A shark-shaped teaching car needs a cover for the front of its head, above the distance sensor. It is held between two upright side plates, 3 mm thick with their inner faces 55 mm apart. Each has a slot 10.3 mm long and 3.3 mm wide, leaning 61 degrees from level, and the two slots face each other. One side plate goes on last, from the side, and is then screwed in place. Measured along that slope from the slots' middle, connector pins begin 13.9 mm below, and the space is free to 22 mm above. Seen from the front, the upper edge should look like two angry brows with a dip between them. It carries no load beyond a pupil's finger. The car is used indoors; 4,000 of these are needed a year.

A flat cover that two facing slots catch as the last side plate goes on can be a single laser-cut plate, with no tool and no fasteners. It is 3 mm acrylic, which enters the 3.3 mm slots with 0.3 mm of play. Sheet sold as 3 mm can be thicker than the slots are wide, so it is bought gauged, from 2.8 to 3.2 mm, which leaves 0.5 to 0.1 mm.

One tab a side, 10 mm long, reaches through the side plate and ends flush with its outer face, so the plate is 61 mm wide over the tabs. Between the side plates it is 54.7 mm wide, 0.15 mm short of each, so that it never holds them apart.

The lower edge ends 9.5 mm below the slots' middle, 4.4 mm short of the pins. The upper edge falls from 18.6 mm at the sides to 15.4 mm near the middle, then drops into a notch whose floor is at 9 mm. That gives the frown. The outer corners have radii of 4 and 4.5 mm, as fingers meet them.

The model, in FreeCAD:

```python
"""Brow. The plate lies about the middle of its tabs: x across the car, y up along the slope."""

import math

import FreeCAD as App
import Part
from FreeCAD import Vector

SHEET, GAP, PLAY = 3, 55, 0.3
INNER, OUTER = GAP / 2, GAP / 2 + SHEET
CROSS_HALF = INNER - PLAY / 2
BROW_SLOT = (-19.4, 45.7, 61, 10)
BROW_HALF = ((CROSS_HALF, 18.6, 4.5), (9.6, 15.4, 1), (6, 9, 4))  # top edge, from the side to the notch
BROW_FOOT, BROW_FOOT_R = -9.5, 4


def both_halves(half):
    """Corners of an outline that is symmetric about x = 0, from those of its +x half."""
    return [*half, *((-x, y, r) for x, y, r in reversed(half))]


def round_corner(before, corner, after):
    """Start, middle and end of the arc that rounds a corner (x, y, radius); one point if it is sharp."""
    x, y, radius = corner
    point = Vector(x, y, 0)
    if not radius:
        return [point]
    back = (Vector(before[0], before[1], 0) - point).normalize()
    ahead = (Vector(after[0], after[1], 0) - point).normalize()
    inward = (back + ahead).normalize()
    angle = back.getAngle(ahead) / 2
    reach = radius / math.tan(angle)
    return [
        point + back * reach,
        point + inward * (radius / math.sin(angle) - radius),
        point + ahead * reach,
    ]


def outline(corners):
    """A face through corners (x, y, radius)."""
    rounded = [
        round_corner(a, b, c)
        for a, b, c in zip([corners[-1], *corners[:-1]], corners, [*corners[1:], corners[0]])
    ]
    edges = []
    for points, following in zip(rounded, [*rounded[1:], rounded[0]]):
        if len(points) == 3:
            edges.append(Part.Arc(*points).toShape())
        edges.append(Part.LineSegment(points[-1], following[0]).toShape())
    return Part.Face(Part.Wire(edges))


def tab(middle, length, root, radius=0):
    """Corners of a tab that ends flush with a side plate's outer face."""
    start, end = middle - length / 2, middle + length / 2
    return [(root, start, radius), (OUTER, start, 0), (OUTER, end, 0), (root, end, radius)]


half = [(CROSS_HALF, BROW_FOOT, BROW_FOOT_R), *tab(0, BROW_SLOT[3], CROSS_HALF), *BROW_HALF]
face = outline(both_halves(half))
face.translate(Vector(0, 0, -SHEET / 2))

result = face.extrude(Vector(0, 0, SHEET))
Part.show(result)
```
